- A cover that bridges the gap between a humanoid's torso skin and its left shoulder joint.
- Datum: the robot's middle plane, x = 0, and the shoulder axis, y = z = 0, which runs along x.
- Torso skin: half width 160 mm at z = -54, 165 at -7, 162 at 41 and 152 at 68. It curves away to front and back. The cuff stands off it by a fine, even gap.
- A flat floor plate, trimmed to the cuff's inside, lies at x = 168 to 170.5. It carries the cuff.
- The shoulder fork turns inside the outer end. It sweeps a radius of 54 mm at x = 175 and 61 mm at x = 196.
- The upper arm can swing 10° inward. With the arm hanging, its inner side then comes to x = 181 at z = -74. Arm and fork also turn about the shoulder axis, from 60° back to 170° forward and up.
- Load: knocks from parcels.
- Painted to match the torso. 200 a year.

The cuff is a short oval sleeve with a 2.5 mm wall. At 200 a year, with a visible painted surface, it is moulded in flame-retardant ABS, like a torso skin would be.

The sleeve narrows steadily outward, from about 171 mm deep near the torso to about 137 mm at the arm. That taper clears the fork and also lets the part slide off its core.

The inner edge follows the torso's curve. Where the sleeve would meet the torso at a thin, sharp angle, the edge is cut blunt, so it fills in the mould and doesn't chip. The cut runs all round, so the gap seen from outside is 1.7 mm. Inside the wall it narrows to 0.4 mm, and underneath to about 1 mm.

The outer end is cut square at x = 178, so the fork, which begins at x = 175, turns inside it all round. When the upper arm swings 10° inward, its inner side comes to x = 181 at 74 mm from the shoulder axis, and stays further out nearer the axis. The end lies within that radius, so it clears the arm by at least 3 mm wherever it turns.

An end slanted from x = 172 at the bottom to 195 at the top would clear the arm only while it hangs. Raised above level and swung 10° inward, the upper arm would run into the upper part of such an end, by about 11 mm when it is overhead.

A small flat at the back of the inner edge gives the gate a place to be trimmed. The floor plate is glued in from the inner side.

CAD program (CadQuery, mm):

```python
"""Left cuff. Here z counts from the floor, and the shoulder axis lies at z = SHOULDER_Z."""

import math
import cadquery as cq

SHOULDER_Z = 1344
SHELL = 2.5
SEAM = 0.4
HEM_Z = 1020
DRAFT = math.tan(math.radians(0.75))
TORSO = [(1002, 104, -108, 90, 3.1), (HEM_Z, 108, -113, 96, 3.1), (1038, 112, -118, 102, 3.1), (1100, 113, -119, 103, 3.1), (1160, 120, -122, 106, 3.1), (1230, 140, -129, 110, 2.9),
         (1290, 160, -135, 111, 2.7), (1337, 165, -131, 105, 2.5), (1385, 162, -109, 95, 2.5), (1412, 152, -88, 86, 2.4), (1434, 127, -68, 74, 2.4), (1457, 88, -42, 56, 2.4)]
CUFF = [(100, 87, 1274, 1429), (140, 83, 1276, 1427), (165, 73, 1277, 1421), (180, 68, 1279, 1417), (200, 65, 1280, 1413)]
CUFF_END = ((178, 1270), (178, 1425))  # further out, the raised upper arm would hit it


def running(lengths):
    """The running totals, from 0 on."""
    totals = [0]
    for length in lengths:
        totals.append(totals[-1] + length)
    return totals


def span(run, s):
    """The index of the last running total that s has reached."""
    return sum(r <= s for r in run) - 1


def hermite(first, last, rise_first, rise_last, t, h):
    return [(1 + 2 * t) * (1 - t) ** 2 * a + t * (1 - t) ** 2 * h * p + t * t * (3 - 2 * t) * b + t * t * (t - 1) * h * q for a, b, p, q in zip(first, last, rise_first, rise_last)]


def oval(x, y0, y1, z0, z1, n, draft=0):
    """The outline across X at x. n: 2 an ellipse, 3 full, 6 nearly square. With draft, its halves part at z = 0."""
    y, half, mid, edges = (y0 + y1) / 2, (y1 - y0) / 2, 0 if draft else (z0 + z1) / 2, []
    for high in (z1 - mid, z0 - mid):
        turns = [k * math.pi / 400 for k in range(401)]
        rise = [abs(math.sin(t)) ** (2 / n) if 0 < k < 400 else 0 for k, t in enumerate(turns)]
        fine = [cq.Vector(x, y + (half - draft * abs(high) * r) * math.copysign(abs(math.cos(t)) ** (2 / n), math.cos(t)), mid + high * r) for t, r in zip(turns, rise)]
        run = running((b - a).Length for a, b in zip(fine, fine[1:]))
        spots = [(span(run, s), s) for s in (run[-1] * k / 12 for k in range(1, 12))]
        points = [fine[0], *(fine[i] + (fine[i + 1] - fine[i]) * ((s - run[i]) / (run[i + 1] - run[i])) for i, s in spots), fine[-1]]
        ways = [cq.Vector(0, -draft * abs(high), way * high).normalized() * (run[-1] / 12) for way in (1, -1)]
        edges.append(cq.Edge.makeSpline(points, tangents=ways, parameters=list(range(13)), scale=False))
    return cq.Wire.assembleEdges(edges)


def flowing(rows, wall=0, ends=(-1, -1), count=16, draft=0):
    """A smooth solid along X through rows (x, y0, y1, z0, z1, n). With a wall: the room inside, whose ends lie further in by ends."""
    if wall:
        near = [(rows[max(k - 1, 0)], rows[min(k + 1, len(rows) - 1)]) for k in range(len(rows))]
        rows = [[r[0], *(r[i] + wall * math.hypot(1, (b[i] - a[i]) / (b[0] - a[0])) * (1 if i % 2 else -1) for i in range(1, 5)), r[5]] for r, (a, b) in zip(rows, near)]
        rows[0][0] += ends[0]
        rows[-1][0] -= ends[1]
    steps = [math.hypot(b[0] - a[0], max(abs(v - u) for u, v in zip(a[1:5], b[1:5]))) for a, b in zip(rows, rows[1:])]
    rates = [[(v - u) / h for u, v in zip(a, b)] for a, b, h in zip(rows, rows[1:], steps)]
    slopes = [rates[0], *([2 * p * q / (p + q) if p * q > 0 else 0 for p, q in zip(a, b)] for a, b in zip(rates, rates[1:])), rates[-1]]
    run, sections = running(steps), []
    for i in range(count + 1):
        s = run[-1] * i / count
        k = min(span(run, s), len(steps) - 1)
        sections.append(oval(*hermite(rows[k], rows[k + 1], slopes[k], slopes[k + 1], (s - run[k]) / steps[k], steps[k]), draft))
    return cq.Solid.makeLoft(sections)


UPRIGHT = cq.Plane(origin=(0, 0, 0), xDir=(0, 0, 1), normal=(0, 1, 0))


def largest(shape):
    """The piece itself, without the crumbs that a cut leaves beside it."""
    return max(shape.Solids(), key=lambda s: s.Volume())


def torso_body(wall=0):
    rows = [(z, -half, half, y0, y1, n) for z, half, y0, y1, n in TORSO]
    return flowing(rows, wall, (-1, wall), 21, DRAFT).moved(cq.Location(UPRIGHT))


def cuff_body(wall=0):
    """The left one."""
    return flowing([(x, -half, half, z0, z1, 2.1) for x, half, z0, z1 in CUFF], wall, count=8)


CUFF_EDGE = 1.3
CUFF_GATE = 85.5


def beyond_cuff():
    (x0, z0), (x1, z1) = CUFF_END
    return cq.Workplane("XZ").polyline([(x0, z0), (x1, z1), (x1, z1 + 20), (260, z1 + 20), (260, z0)]).close().extrude(100, both=True)


def behind_cuff():
    """What lies behind the cuff's inner edge, which is blunt where it would run out on the torso."""
    patch = torso_body(-SEAM - CUFF_EDGE).Shells()[0].intersect(cuff_body())
    border = [e for e in patch.Edges() if e.BoundingBox().ylen > 1]  # without the torso's seam at y = 0
    rim = max(cq.Wire.combine(border, 0.01), key=lambda wire: wire.Length())
    line = cq.Edge.makeSpline([rim.positionAt(k / 60) - cq.Vector(0, 0, SHOULDER_Z) for k in range(60)], periodic=True)
    inner, outer = (line.transformGeometry(cq.Matrix([[1, 0, 0, 0], [0, k, 0, 0], [0, 0, k, SHOULDER_Z]])) for k in (0.5, 2))
    return cq.Solid.extrudeLinear(cq.Face.makeRuledSurface(inner, outer), cq.Vector(-90, 0, 0))


cuff = largest(cuff_body().cut(cuff_body(SHELL)).cut(torso_body(-SEAM)).cut(behind_cuff()))
gate_land = cq.Workplane("XY").box(110, 100 - CUFF_GATE, 200, centered=False).translate((90, CUFF_GATE, 1250))  # a land for the gate

result = cq.Workplane(obj=cuff).cut(beyond_cuff()).cut(gate_land)
```
